- In a breaker terminal, an M5 screw with a 10 mm flange clamps a fork busbar, 12 mm wide with a 6 mm slot. Its thread draws up a steel cage that squeezes a wire under a copper tongue. This part carries the fork's clamping force and 50 A down to the tongue.
- Datum: the tongue's upper face, on the screw's axis.
- Tongue: 10.8 mm long, 8 mm wide.
- Cage: 8 mm long, 12.6 mm wide, open at both ends; it rises to 11.1 mm.
- The flange backs off to 16.8 mm; leave at least 3 mm under it for the fork. The screw reaches 12.7 mm below the flange; with no fork in place, its tip must stay off the tongue.
- Housing pocket: 11.2 mm long and 10.4 mm wide, but 12.4 mm wide over the lowest 4.3 mm. For the cage, the middle 8.5 mm of its length is 13 mm wide from top to bottom. Beside the tongue its floor lies 0.1 mm below the datum.
- Load: 2 N m gives 2000 / 1.1 = 1.8 kN. The screwdriver's push and twist should end in the housing.
- 3,000,000 a year, indoors.

A fork needs a firm land above a cage that moves, so the part is a U that stands astride the cage. It is stamped and bent from 1.2 mm brass strip, which conducts and is harder than copper, and then tinned.

- The legs are 8.4 mm apart inside, 0.2 mm clear of the cage on each side.
- The height of 12.9 mm puts the underside of the top at 11.7 mm, 0.6 mm above the risen cage, and leaves 3.9 mm for the fork. With no fork in place, the flange lands on the part and the screw's tip stops 12.9 - 12.7 = 0.2 mm above the tongue.
- The feet press on the tongue with 1800 / (2 x 1.2 x 8) = 94 N/mm².
- The strip is 10 mm wide, as wide as the flange. Ears 4 mm long widen the feet to 12 mm. They sit in the wider part of the pocket and pass the screwdriver's push and twist to the housing.
- The 5.3 mm hole is drilled after bending, because its edge is only 0.55 mm from the bends and would be pulled out of round.

How far the top bows at 2 N m needs a test. With no fork in place, a bow of 0.2 mm already sets the screw's tip on the tongue.

The model, in OpenSCAD:

```openscad
// Fork bridge. Stands on the tongue, astride the cage, so that the screw's flange clamps a fork as hard as the cage a wire.
// The origin is the middle of the top's outer face, on the screw's axis; x points down to the tongue, whose upper face is at x = 12.9.
// TONGUE_X and LAND_X are places in the breaker, along the same axis but from the breaker's own origin.

$fn = 96;
eps = 0.01;

CAGE_END = 4;
TONGUE_X = -18.7;
TONGUE_T = 2;
TONGUE_BACK = TONGUE_X - TONGUE_T / 2;
LAND_X = -32.6;
BRIDGE_T = 1.2;
BRIDGE_R = 1;
BRIDGE_W = 10;
BRIDGE_HOLE = 5.3;
EAR_L = 4;
EAR_W = 12;
BRIDGE_H = TONGUE_BACK - LAND_X;
BRIDGE_LEG = CAGE_END + 0.2 + BRIDGE_T / 2;

// A block from x0 to x1, its two corners at x0 rounded.
module rounded_block(x0, x1, half_width, radius) {
    hull() {
        for (side = [-1, 1])
            translate([x0 + radius, side * (half_width - radius)])
                circle(radius);
        translate([x0 + radius, -half_width])
            square([x1 - x0 - radius, 2 * half_width]);
    }
}

// The bent strip seen on edge.
module strip_outline() {
    difference() {
        rounded_block(0, BRIDGE_H, BRIDGE_LEG + BRIDGE_T / 2, BRIDGE_R + BRIDGE_T);
        rounded_block(BRIDGE_T, BRIDGE_H + 1, BRIDGE_LEG - BRIDGE_T / 2, BRIDGE_R);
    }
}

module bore(y, d, x0, x1) {
    translate([x0 - eps, y, 0])
        rotate([0, 90, 0])
            cylinder(h = x1 - x0 + 2 * eps, d = d);
}

module bridge() {
    difference() {
        union() {
            linear_extrude(BRIDGE_W, center = true)
                strip_outline();
            // Ears at the ends of the legs
            linear_extrude(EAR_W, center = true)
                intersection() {
                    strip_outline();
                    translate([BRIDGE_H - EAR_L, -EAR_W / 2])
                        square([EAR_L + 1, EAR_W]);
                }
        }
        bore(0, BRIDGE_HOLE, 0, BRIDGE_T);
    }
}

bridge();
```
